- Closes the back of a machine hood, over running belts and pulleys, and ties the rear edges of both side covers.
- Datum: the middle of the bed's lower rear edge. The area to close is 660 mm wide and 785 mm high, where the top cover's rim begins.
- Bed: end face from 0 to 20 mm up, M5 at ±320.5 mm, 10 mm up. Top rails: end faces from 763 mm up, M5 at ±320.5 mm, 773 mm up. All lie in one plane.
- Side covers: 2 mm sheet, inner faces at ±328 mm, starting at that plane. Between bed and rail nothing backs their edges. Each needs two M5 screws from outside, 260 and 530 mm up, 13 mm forward of the plane.
- The nearest pulley ends 12.5 mm in front of the plane.
- Once the hood is closed, no hand reaches inside. Dry hall; 40 a year.

The side covers would stand free over 763 mm between their bottom and top screws. So this sheet has a lip bent forward at each side, and the covers are screwed to it. That cuts the longest free length to 270 mm and stiffens the tall sheet as well.

The lips are 25 mm deep and their outer faces stand at ±328 mm, right against the side covers. They run from 24 to 759 mm up, 4 mm clear of bed and rails, which reach the same plane. Above and below them the sheet keeps its full 660 mm and covers the side covers' ends. Reliefs of 2 mm part lip and flat, so the bend doesn't tear.

Each lip has two 7 mm holes that centre M5 weld nuts, since no loose nut can be held inside. Four 5.5 mm holes take the cover's own screws.

It is laser-cut and bent from 2 mm DC01, which bends and welds well.

The part in OpenSCAD (millimetres):

```openscad
// Rear cover, lying on its outside face: y is up and z points into the hood.
// The brief's datum is at z = SHEET, on the inside face.

$fn = 96;
eps = 0.01;

SHEET = 2;  // every cover; inside bend radius 1 t
BEND = 2 * SHEET;  // outside bend radius
CLEAR_M5 = 5.5;
BODY_W = 660;  // width of the hood
STAND_TOP = 655;
PAD_T = 15;
BED_Z = STAND_TOP + PAD_T;
BED_T = 20;
FRONT_TOP = 1455;
INNER_W = BODY_W - 2 * SHEET;
HOOD_TOP = 1485;
RAIL_T = 15;
RAIL_H = 50;
RAIL_V = (INNER_W - RAIL_T) / 2;
RAIL_Z = HOOD_TOP - SHEET - RAIL_H;
COVER_ZS = [BED_Z + BED_T / 2, RAIL_Z + 10];
COVER_LIP = 25;
COVER_LIP_SCREW_ZS = [930, 1200];
COVER_LIP_SCREW_DEPTH = 15;  // from the outside face of the cover
WELD_NUT_PILOT = 7;

edge = INNER_W / 2;
low = BED_T + 4;
high = RAIL_Z - BED_Z - 4;

module plate() {
    difference() {
        translate([-BODY_W / 2, 0, 0])
            cube([BODY_W, FRONT_TOP - BED_Z, SHEET]);
        // bend reliefs
        for (side = [0, 1])
            mirror([side, 0, 0])
                translate([edge - BEND - 1, low - SHEET, -eps])
                    cube([BODY_W, high - low + 2 * SHEET, SHEET + 2 * eps]);
    }
}

// Area within the bent sheet's outside face, or inset from it, up to top.
module trough(inset, top) {
    hull() {
        for (side = [-1, 1])
            translate([side * (edge - BEND), BEND])
                circle(r = BEND - inset);
        translate([-(edge - inset), BEND])
            square([2 * (edge - inset), top - BEND]);
    }
}

// Bent sheet with a lip along each side.
module folded() {
    translate([0, high, 0])
        rotate([90, 0, 0])
            linear_extrude(high - low)
                difference() {
                    trough(0, COVER_LIP);
                    trough(SHEET, COVER_LIP + 1);
                }
}

difference() {
    union() {
        plate();
        folded();
    }

    // rear cover screws
    for (v = [-RAIL_V, RAIL_V], z = COVER_ZS)
        translate([v, z - BED_Z, -eps])
            cylinder(d = CLEAR_M5, h = SHEET + 2 * eps);

    // weld nut pilots through both lips
    for (z = COVER_LIP_SCREW_ZS)
        translate([0, z - BED_Z, COVER_LIP_SCREW_DEPTH])
            rotate([0, 90, 0])
                cylinder(d = WELD_NUT_PILOT, h = INNER_W + 2 * eps, center = true);
}
```
